A small air cylinder needs a ring that guides its piston and keeps the metal off the tube. There will be 6,000 cylinders a year, with one ring in each.

- Tube: honed stainless, 40 mm bore, lightly greased.
- Piston: 39.2 mm across, with a closed groove 5 mm wide and 36.8 mm at its floor. The ring has to get into that groove over the rim.
- Side load: 40 N with the rod fully out.
- Motion: 50 mm strokes at up to 800 mm/s.
- Temperature: 0 to 70 °C; the ring must not jam when warm.
- It doesn't seal; air may pass it.

Acetal slides well on steel with little grease and moulds cleanly. The load is small: 40 / (39.8 × 4.8) = 0.2 MPa.

At its thicker edge the ring is 39.8 mm outside and 1.5 mm thick. There it fills the groove to its floor and stands 0.3 mm proud of the piston, with 0.1 mm left to the bore all round. At 4.8 mm wide it has 0.2 mm of side play.

A closed ring couldn't pass the 39.2 mm rim, so it is split and sprung open. The 2 mm gap also takes up heat: from 20 to 70 °C the ring grows about 0.7 mm in length, which closes part of the gap instead of pressing on the tube.

The whole ring lies in one half of the mould, with 0.5° of draft, and is gated at its edge opposite the split.

The part in build123d (millimetres):

```python
"""Wear ring. A split band that hangs below z = 0."""

from build123d import *

BORE = 40
WEAR_OD, WEAR_T, WEAR_W = BORE - 0.2, 1.5, 4.8
WEAR_SPLIT, WEAR_DRAFT = 2, 0.5
WEAR_GROOVE_D = WEAR_OD - 2 * WEAR_T

with BuildPart() as ring:
    with BuildSketch():
        Circle(WEAR_OD / 2)
        Circle(WEAR_GROOVE_D / 2, mode=Mode.SUBTRACT)
        with Locations((-WEAR_OD / 2, 0)):
            Rectangle(4 * WEAR_T, WEAR_SPLIT, mode=Mode.SUBTRACT)
    extrude(amount=-WEAR_W, taper=WEAR_DRAFT)

result = ring.part
```
